Where two legs of a busbar trunking tee meet the taller box over its crossing, the housing's top steps up by 80 mm, and this upright closes the step against dust and splashing water (IP54). It meets a level cover at its foot and another at its head, both lengths of one extruded section 125 mm wide that rises 25 mm from its inner face and has two inward tongues 34 mm apart; the three are joined first and then lowered over the box together. From the middle of the foot, on the riser's inner face, two earthed brackets stand 1.5 mm behind it, 20 to 42 mm to each side, with 6.6 mm holes 34 mm to each side at heights of 19 and 43 mm; insulating packing lies within the middle 24 mm and ends level with the brackets. Silicone, still wet when the cover comes down, fills the rooms between packing and brackets, and the 1.5 mm behind the riser over the middle 40 mm. The walls carry the load on top, but fault current to earth may pass from bracket to riser. Each product takes two, so 800 a year.

Both neighbours are lengths of one section, so the riser is a third: extruded 6063-T6, sawn at 45° at both ends and welded. The cuts are parallel, because the housing turns up at the foot and back to level at the head. Floor, lips and tongues then run on round both corners, and no press tool is needed for the step.

The tongues have no groove to enter here. They lie 15.75 to 18.25 mm from the middle, between the packing at 12 and the brackets at 20, so they don't stop the cover from coming down. They sink into the wet silicone there, which closes the 1.5 mm gap to dust and water.

Four 6.6 mm holes match those in the brackets. The 1.5 mm behind the riser lets the welded cover drop past them; shims fill it before the M6 bolts are tightened, so that the bolts don't pull the 3 mm floor inward. The faces round the holes stay free of paint, since these bolts also carry the earth bond.

The part in OpenSCAD (millimetres):

```openscad
// Main riser, drawn lying down: x runs up from the middle of its foot, and z outward from its inner face.

$fn = 96;
eps = 0.01;

WIDTH = 125;
LIVE = ["L1", "L2", "L3", "N"];
BAR_T = 4;
PE_T = 2;
MAIN_BAR_H = 100;
TAP_BAR_H = 60;
EPOXY = 0.25;  // a seamless coat on each welded conductor, and layers of half-lapped tape over it
TAPE_T = 0.125;
TAPE_LAYERS = 2;
FILM = EPOXY + TAPE_LAYERS * 2 * TAPE_T;
STACK_PITCH = BAR_T + 2 * FILM;
STACK = PE_T + len(LIVE) * STACK_PITCH;
EDGE = 5;  // from the live copper to the covers
LINK_GAP = 20;  // links above the main bars
WALL = 3;
LIP_T = 3.5;
LIP_OUT = 22;
LIP_IN = 7;
LIP_R = 1;
COVER_H = WALL + LIP_OUT;
// on the level covers the two tongues lock into the side walls, and take their thrust in a short circuit; here they enter no groove
TONGUE_W = 2.5;
TONGUE_H = 2.5;
TONGUE_R = 0.5;
TONGUE_OUT = 5;  // from the stack
TONGUE_LINE = STACK / 2 + TONGUE_OUT;
MAIN_SIDE_H = MAIN_BAR_H + 2 * EDGE;
BOX_SIDE_H = MAIN_SIDE_H + LINK_GAP + TAP_BAR_H;
MAIN_TOP = COVER_H + MAIN_SIDE_H;
BOX_TOP = COVER_H + BOX_SIDE_H;
RISER_BOLT_H = 31;
RISER_BOLT_PITCH = 24;
RISER_BOLT_LINE = 34;
SHIMS = [for (s = [-1, 1]) [RISER_BOLT_H, s * RISER_BOLT_LINE]];
RISER_BOLTS = [for (p = SHIMS, s = [-1, 1]) [p[0] + s * RISER_BOLT_PITCH / 2, p[1]]];
M6_CLEAR = 6.6;

length = BOX_TOP - MAIN_TOP;
start = 45;
end = 45;
bolts = RISER_BOLTS;

module tongue() {
    // rounded tip
    offset(r = TONGUE_R) offset(delta = -TONGUE_R)
        translate([-TONGUE_W / 2, -TONGUE_H])
            square([TONGUE_W, TONGUE_H + WALL / 2]);
    // filleted root
    difference() {
        translate([-TONGUE_W / 2 - TONGUE_R, -TONGUE_R])
            square([TONGUE_W + 2 * TONGUE_R, TONGUE_R + eps]);
        for (s = [-1, 1])
            translate([s * (TONGUE_W / 2 + TONGUE_R), -TONGUE_R])
                circle(TONGUE_R);
    }
}

module cover_section() {
    offset(r = LIP_R) offset(delta = -LIP_R)
        offset(r = -LIP_R) offset(delta = LIP_R) {
            translate([-WIDTH / 2, 0])
                square([WIDTH, WALL]);
            for (s = [-1, 1])
                translate([s * (WIDTH - LIP_T) / 2, (COVER_H - LIP_IN) / 2])
                    square([LIP_T, COVER_H + LIP_IN], center = true);
        }
    for (s = [-1, 1])
        translate([s * TONGUE_LINE, 0])
            tongue();
}

// The side view between the two bevelled saw cuts.
module saw_cuts() {
    low = -LIP_IN - 1;
    high = COVER_H + 1;
    rotate([90, 0, 0])
        linear_extrude(height = WIDTH + 2, center = true)
            polygon([
                [low * tan(start), low],
                [length + low * tan(end), low],
                [length + high * tan(end), high],
                [high * tan(start), high]
            ]);
}

difference() {
    intersection() {
        translate([-WIDTH, 0, 0])
            rotate([90, 0, 90])
                linear_extrude(height = length + 2 * WIDTH)
                    cover_section();
        saw_cuts();
    }
    for (p = bolts)
        translate([p[0], p[1], -eps])
            cylinder(d = M6_CLEAR, h = WALL + 2 * eps);
}
```
